Two 3 mm plywood plates on the quadcopter must be held 30 mm apart, face to face, near their ends. Please design the post that does it.

Each plate has a 3.4 mm hole on the post's axis. An M3 x 10 button screw comes through each one over a 0.8 mm washer. A carbon tube 22 mm across runs between the plates, halfway up, with its axis 15 mm from the post's, so there are 4 mm from the post's axis to the tube. The lower plate's load can pull with 13 N on each post. The plates come off for repairs, so the screws will be undone often. Four per aircraft make 40 a year.

The tube limits the post to 8 mm across, and touching it would rub the carbon. A 6 mm post leaves 1 mm free.

I turn it from 6061-T6 bar, 30 mm long, because metal threads stand repeated undoing. A screw reaches 10 - 3 - 0.8 = 6.2 mm into the post, so each end is threaded 7 mm deep. The 2.5 mm tapping hole runs right through, which allows one drilling.

At the thread about 21 mm² of metal is left, so 13 N gives 0.6 MPa; strength doesn't decide the size. The small end faces are the compromise: the plywood under them sets how hard the screws may be tightened. Both outer edges have 0.3 mm chamfers, so they don't cut into the wood.

The part in OpenSCAD (millimetres):

```openscad
// Standoff.

$fn = 96;

DECK_GAP = 30;
M3 = 3;
M3_CORE = 2.5;
STANDOFF_D = 6;
STANDOFF_THREAD = 7;

length = DECK_GAP;

r = STANDOFF_D / 2;
thread = min(STANDOFF_THREAD, length / 2);
inside = 2 * thread < length ? [
    [M3 / 2, length - thread],
    [M3_CORE / 2, length - thread],
    [M3_CORE / 2, thread],
    [M3 / 2, thread]
] : [];

// The section of a round piece, as (radius, z).
rotate_extrude()
    polygon(concat([
        [M3 / 2, 0],
        [r - 0.3, 0],
        [r, 0.3],
        [r, length - 0.3],
        [r - 0.3, length],
        [M3 / 2, length]
    ], inside));
```
